You have the front half of a toy robot's hollow left arm. Datum: the shoulder's pivot, x outward, z up, depth measured forward from the parting with the rear half.

- Shoulder: a ball of 9 mm radius, about which the arm swings 40°.
- Lever: a flat tongue, 10 wide, from 0.3 to 4.3 deep. It leaves the ball toward two 5.1 mm holes at (13.6, -14.1) and (18.6, -26.1).
- Rear half: behind those holes 7 mm tubes bear on the lever, at 0.3 deep. The sockets in them are 5.05 across and end 1 behind the parting. Screws of 2.2 x 8 come through them and reach 5.6 deep.
- Hand: a 9.2 mm square neck leaves the arm's lower edge at (22.7, -40.5), tilted 16° outward. Its 12 mm square flange lies 2.3 to 4.1 mm inside that edge. A 3 mm lamp shines down its axis.

A child may pull the hand along the arm with 90 N. It is a visible piece, used indoors. 200,000 a year.

The pull must go from hand to lever without loading the screws sideways. Two spigots, 4.9 mm across, therefore pass through the lever's holes into the rear half's sockets. The screws only clamp, in 1.75 mm pilot holes inside the spigots.

ABS moulds to a good visible face and takes thread-forming screws. The lower screw's pilot hole goes 8.2 deep, which leaves 1.8 mm of plastic under the face, as thick as the wall. At 6.5 deep, which suits the upper screw, it would leave 3.5 mm, and the face would sink there. A fine spark-eroded texture, VDI 3400 Ref 24, hides the slighter sink over both bosses, whose own walls are 2.3 mm. In ABS it needs 1° of draft, and the sides have 1.5°; only the panels' edges, which have none, stay smooth. The robot's other shells need the same texture, so that they match. The walls are 1.8 mm, and the outside swells from the parting with draft all the way, so the half draws straight out. The forearm is 10 mm deep and the upper arm 8.5, which leaves room for wires.

At the shoulder a hollow cups the ball with 0.6 mm at the parting and closes in toward the front. A 10.1 mm notch lets the tongue through. At the wrist the hand's flange is trapped between the arm's wall and a rib 4.4 mm inside the edge. The same rib holds half of the lamp. Two shallow panels, 0.45 deep, are styling.

The part in build123d (millimetres):

```python
"""Left arm front.

It is drawn with x outward and mirrored at the end, so in the result outward is -x. Forward is -y.
The outside has a spark-eroded texture, VDI 3400 Ref 24, except on the panels' edges.
"""

import math
from functools import cache
from build123d import *

def oblong(x0, x1, z0, z1, r=0):
    return [(x0, z0, r), (x1, z0, r), (x1, z1, r), (x0, z1, r)]


def bearing(at):
    return math.degrees(math.atan2(at[1], at[0]))


FRONT = -1
WALL = 1.8
RIB = 1.2
DRAFT, PIN_DRAFT = 1, 0.6
RUN = 0.3  # end play of what turns or slides
GROOVE_DEEP = 0.45
SCREW_SHORT = 5
PILOT, SCREW_HOLE = 1.75, 2.4
SPIGOT, SPIGOT_H = 5, 1
WELL, WELL_TUBE = 4.6, 7
SCREW_Y = 2.4  # floor of the wells
SHOULDER_R = 9
LEVER_T = 4
LEVER_WIDE = 10
LEVER_LINK = 6
UPPER_ARM = [(1.8, -11, 2), (8.2, -26, 3), (23.3, -15.2, 3), (12.3, 4.5, 1.8), (6, 0, 1)]
ELBOW = [(6.8, -18.5, 2), (13, -31, 2), (24.5, -22, 2), (17, -11, 2)]
FOREARM = [(5.6, -27.3, 3), (14, -43, 3), (31.4, -38, 3), (31, -26, 12), (27, -13.6, 3), (21, -14.8, 6)]
ARM_PILLOWS = [(UPPER_ARM, 8.5, 2.6), (ELBOW, 7, 2), (FOREARM, 10, 3.2)]  # outline, half depth, width of the round edge
ARM_PANELS = [([(8, -14.5, 1), (11, -21, 1), (18.5, -15, 1.5), (13.8, -6.5, 1.5)], 8.5), ([(12.5, -30.5, 1), (16.5, -38, 1), (26.8, -35, 1.5), (25.5, -24.5, 1.5)], 10)]
ARM_SCREWS = [(13.6, -14.1), (18.6, -26.1)]
ARM_PILOTS = [6.5, 8.2]  # depths; no thick lump is left under the face
WRIST, WRIST_ANGLE = (22.7, -40.5), 16
CUP_GAP, CUP_LEAN = 0.6, 0.22
HAND_NECK = 4.6
HAND_FLANGE_Z = (2.3, 4.1)
HAND_RIB_Z = 4.4
LAMP_D = 3


def lean(depth, draft=DRAFT):
    return abs(depth) * math.tan(math.radians(draft))


def corners(outline, y, inset=0, slope=(0, 0)):
    """The round corners of an outline at y, moved in by inset, on a plane that may slope with x and z.

    Each is its start, apex and end, and the weight of the apex that makes these a circular arc.
    """
    arcs = []
    for k, (x, z, r) in enumerate(outline):
        here = Vector(x, 0, z)
        back, ahead = ((Vector(p[0], 0, p[1]) - here).normalized() for p in (outline[k - 1], outline[(k + 1) % len(outline)]))
        half, convex = math.acos(back.dot(ahead)) / 2, 1 if back.cross(ahead).Y > 0 else -1
        here += (back + ahead).normalized() * (convex * inset / math.sin(half))
        run = r and max(r - convex * inset, 0.5) / math.tan(half)
        arcs.append(([Vector(p.X, y + slope[0] * p.X + slope[1] * p.Z, p.Z) for p in (here + back * run, here, here + ahead * run)], math.sin(half)))
    return arcs


def ring(outline, y, inset=0):
    arcs, edges = corners(outline, y, inset), []
    for ((start, apex, end), _), (following, _) in zip(arcs, arcs[1:] + arcs[:1]):
        if start != end:
            edges.append(Edge.make_tangent_arc(start, apex - start, end))
        edges.append(Edge.make_line(end, following[0]))
    return Wire(edges)


def slab(outline, root, tip, inset=0, draft=DRAFT):
    """A prism along y that narrows from root to tip."""
    if not draft:
        return Solid.extrude(Face(ring(outline, root, inset)), (0, tip - root, 0))
    return Solid.make_loft([ring(outline, root, inset), ring(outline, tip, inset + lean(tip - root, draft))], ruled=True)


def rod(at, root, tip, d, draft=DRAFT):
    """A pin along y, d across at its tip and thicker at its root."""
    plane, long = Plane((at[0], root, at[1]), z_dir=(0, tip - root, 0)), abs(tip - root)
    return Solid.make_cone(d / 2 + lean(long, draft), d / 2, long, plane) if draft else Solid.make_cylinder(d / 2, long, plane)


def hole(at, y0, y1, d):
    return rod(at, y0, y1, d, 0)


def fin(outline, root, tip):
    """A rib along y that has this outline at its tip."""
    return slab(outline, root, tip, -lean(tip - root, PIN_DRAFT), PIN_DRAFT)


def pillow(side, inset, outline, depth, edge, slope=(0, 0)):
    """Half a cushion: the outline at the parting, swelling to a face at depth. Four control rings keep its draft all the way."""
    deep, wide = depth - inset, edge - inset / 2
    rings = [corners(outline, side * deep * up, inset + lean(deep * up, 1.5) + wide * over, [side * up * s for s in slope]) for up, over in ((0, 0), (0.62, 0), (0.96, 0.12), (1, 1))]
    sides, ends = [], ([], [])
    for k in range(len(outline)):
        bend, flank = [arcs[k][0] for arcs in rings], [[arcs[k][0][2], arcs[(k + 1) % len(outline)][0][0]] for arcs in rings]
        weights = [1, rings[0][k][1], 1]
        sides += [Face.make_bezier_surface(bend, [weights] * len(rings)), Face.make_bezier_surface(flank)]
        for edges, row in zip(ends, (0, -1)):
            edges += [Edge.make_bezier(*bend[row], weights=weights), Edge.make_line(*flank[row])]
    return Solid(Shell(sides + [Face(Wire(edges)) for edges in ends])).fix()


def pilot(deep):
    """A screw's hole, down from z = 0."""
    r = PILOT / 2 + lean(SCREW_SHORT, PIN_DRAFT)
    return Solid.make_cone(r, r - lean(deep, PIN_DRAFT), deep, Plane(origin=(0, 0, 0), z_dir=(0, 0, -1)))


def pilot_hole(at, mouth, floor):
    return Plane((at[0], mouth, at[1]), z_dir=(0, mouth - floor, 0)) * pilot(abs(floor - mouth))


def screw_boss(at, root, shoulder):
    return rod(at, root, shoulder, WELL_TUBE - 0.6, PIN_DRAFT)


def screw_spigot(at, shoulder, tip=SPIGOT_H):
    r = SPIGOT / 2 - 0.04
    return to_rear(at) * turned([(0, shoulder), (r + lean(tip - shoulder, PIN_DRAFT), shoulder), (r, tip - 0.4), (r - 0.4, tip), (0, tip)])


def screw_tube(at, root, face=0):
    return rod(at, root, face, WELL_TUBE, PIN_DRAFT)


def screw_well(at, top, face=0):
    """From behind: room for driver and head, the hole, and the socket for the front shell's spigot."""
    return rod(at, top, face + SCREW_Y, WELL, PIN_DRAFT).fuse(hole(at, face, top - 1, SCREW_HOLE), hole(at, face - 1, face + SPIGOT_H, SPIGOT + 0.05))


def turned(points):
    """A body of revolution about z through (radius, z) corners."""
    with BuildPart() as part:
        with BuildSketch(Plane.XZ):
            Polygon(*points, align=None)
        revolve(axis=Axis.Z)
    return part.part


def cup(ball_r, side):
    """The hollow in which a limb cups its ball. In front it closes in; behind it opens, so that the torso's back lifts off with the limbs in place."""
    slope = CUP_LEAN if side == FRONT else -lean(1)
    return Solid.make_cone(ball_r + CUP_GAP + slope, ball_r + CUP_GAP - 15 * slope, 16, Plane((0, -side, 0), x_dir=(0, 0, 1), z_dir=(0, side, 0)))


def limb_body(pillows, side, inset=0):
    with BuildPart() as body:
        for sizes in pillows:
            add(pillow(side, inset, *sizes))
    return body.part


def tongue_notch(boss, ball_r, side):
    """Through the cup's wall: for the lever in front, for wires behind."""
    half = (LEVER_WIDE if side == FRONT else LEVER_LINK) / 2 + 0.05
    notch = slab(oblong(ball_r - 2, ball_r + 3.5, -half, half), -side, -LEVER_T - RUN if side == FRONT else 2.2, draft=0)
    return notch.rotate(Axis.Y, -bearing(boss))


WRIST_PLACE = Pos(WRIST[0], 0, WRIST[1]) * Rot(0, -WRIST_ANGLE, 0)


def wrist_notch(side):
    half = HAND_NECK + 0.1
    return WRIST_PLACE * slab(oblong(-half, half, -2, HAND_FLANGE_Z[1]), -side, side * half, -0.02)


@cache
def arm_shell(side):
    """Front or rear shell of the arm at +x."""
    shoulder = -LEVER_T - RUN
    with BuildPart() as room:
        add(limb_body(ARM_PILLOWS, side, WALL))
        add(rod((0, 0), side * 12, 0, 2 * (SHOULDER_R + CUP_GAP + 1.3)), mode=Mode.SUBTRACT)
        add(WRIST_PLACE * fin(oblong(-12, 12, HAND_RIB_Z, HAND_RIB_Z + RIB), side * 12, 0), mode=Mode.SUBTRACT)
        add([screw_boss(at, -12, shoulder) if side == FRONT else screw_tube(at, 12) for at in ARM_SCREWS], mode=Mode.SUBTRACT)
    with BuildPart() as shell:
        add(limb_body(ARM_PILLOWS, side))
        add(room.part, mode=Mode.SUBTRACT)
        add([cup(SHOULDER_R, side), wrist_notch(side)], mode=Mode.SUBTRACT)
        add(tongue_notch(ARM_SCREWS[0], SHOULDER_R, side), mode=Mode.SUBTRACT)
        with Locations(WRIST_PLACE * Pos(0, 0, HAND_RIB_Z)):
            Cylinder(LAMP_D / 2 + 0.03, 4, mode=Mode.SUBTRACT)
        if side == FRONT:
            add([slab(outline, GROOVE_DEEP - depth, -depth - 1, draft=0) for outline, depth in ARM_PANELS], mode=Mode.SUBTRACT)
            add([screw_spigot(at, shoulder) for at in ARM_SCREWS])
            add([pilot_hole(at, SPIGOT_H, -deep) for at, deep in zip(ARM_SCREWS, ARM_PILOTS)], mode=Mode.SUBTRACT)
        else:
            add([hole(at, 0, -RUN, WELL_TUBE) for at in ARM_SCREWS])  # clamp the lever
            add([screw_well(at, 12) for at in ARM_SCREWS], mode=Mode.SUBTRACT)
    return shell.part


def to_rear(at, y=0):
    """A place whose z looks to the rear."""
    return Pos(at[0], y, at[1]) * Rot(-90, 0, 0)


shell = arm_shell(FRONT)

with BuildPart() as mirrored:
    add(shell)
    mirror(about=Plane.YZ, mode=Mode.REPLACE)

result = mirrored.part
```
